The screw moves chopped algae from a knife to a burr. Call the back of the burr's cone z = 0; the knife's near face is then at z = 29.2.

A stainless shaft runs through. It is 6 mm thick up to z = 8 and 7 mm from 8.5, with a flat 2.5 mm from its axis all along. A compression spring, 8.2 mm outside, stands on the cone and must be 7 mm long when fitted. It pushes with 9 N, and that push must reach the knife through your piece, which is free to slide. The barrel has ribs that leave a bore of 25.8 mm.

Seen from the knife, the shaft turns counterclockwise to feed, at 75 rpm, and also runs backward. A pump behind the burr draws 2.1 mL a turn, and the screw should keep up with it. A jam puts up to 0.45 N m on it. It works in water with some grit. We make one a year.

For that direction of turning the flight must be right-handed. I take 25 mm outside, 0.4 mm from the ribs, on a 12 mm core. With a pitch of 8 mm and a flight 2 mm thick it sweeps π/4 × (25² − 12²) × 6 mm = 2.3 mL a turn, a little over what the pump draws. Three turns fill the length.

The piece is 28.7 mm long, 0.5 mm less than the room between cone and knife. With the spring at 7 mm it stands clear of the cone, so the spring's whole push goes to the knife. The spring sits in a pocket 8.8 mm wide and 6.5 mm deep in the core, which also keeps pulp out of its coils.

A D bore, 0.1 mm larger all round than the 7 mm part of the shaft, lets it slide and drives it without a pin. In a jam the flat bears about 11 MPa at its edge over some 20 mm, which PA12 stands. Sintering builds flight, pocket and bore together and needs no tool. But it holds such a bore only to about 0.3 mm either way, more than the 0.2 mm of play across it, so the piece may come out tight. File the bore until the piece slides freely on the shaft, or the spring's push won't reach the knife.

The part in build123d (millimetres):

```python
"""Auger. Its z = 0 is its own end at the cone, 0.5 mm from the cone's back, and z runs toward the knife.

TUBE_AT (the cone's wide end) and GRILLE_AT (the knife's far face) are counted from another zero; only their difference matters here.
"""

from build123d import *

UP = (Align.CENTER, Align.CENTER, Align.MIN)
TUBE_AT = 240
GRILLE_AT = 286
KNIFE_T = 1.8
CONE_L = 15
SPRING_D = 8.2
SPRING_L = 7
AUGER_D, AUGER_CORE, AUGER_PITCH, AUGER_FLIGHT, AUGER_TURNS = 25, 12, 8, 2, 3  # it sweeps 2.3 mL a turn, a little over the 2.1 that the pump draws
AUGER_PLAY, FLIGHT_AT = 0.5, 2.5  # its play between cone and knife; the middle of the flight's thickness where it starts
SHANK_D = 7
SHAFT_FLAT = 2.5


def d_bore(d, flat):
    with BuildSketch() as bore:
        Circle(d / 2)
        with Locations((flat, 0)):
            Rectangle(d, d, align=(Align.MIN, Align.CENTER), mode=Mode.SUBTRACT)
    return bore.sketch


def shank_bore():
    return d_bore(SHANK_D + 0.2, SHAFT_FLAT + 0.1)


SPRING_AT = TUBE_AT + CONE_L
AUGER_AT = SPRING_AT + AUGER_PLAY
AUGER_L = GRILLE_AT - KNIFE_T - AUGER_AT

helix = Edge.make_helix(AUGER_PITCH, AUGER_PITCH * AUGER_TURNS, AUGER_CORE / 2, center=(0, 0, FLIGHT_AT))
path = Wire([helix.trim(turn / AUGER_TURNS, (turn + 1) / AUGER_TURNS) for turn in range(AUGER_TURNS)])
bore = shank_bore()
with BuildPart() as flight:
    with BuildSketch(Plane.XZ):
        with Locations((AUGER_CORE / 2 - 0.5, FLIGHT_AT)):
            Rectangle((AUGER_D - AUGER_CORE) / 2 + 0.5, AUGER_FLIGHT, align=(Align.MIN, Align.CENTER))
    sweep(path=path, is_frenet=True)
with BuildPart() as auger:
    Cylinder(AUGER_CORE / 2, AUGER_L, rotation=(0, 0, 90), align=UP)
    add(flight.part)
    extrude(bore, amount=AUGER_L, mode=Mode.SUBTRACT)
    Cylinder(SPRING_D / 2 + 0.3, SPRING_L - AUGER_PLAY, align=UP, mode=Mode.SUBTRACT)  # seat of the burr's spring

result = auger.part
```
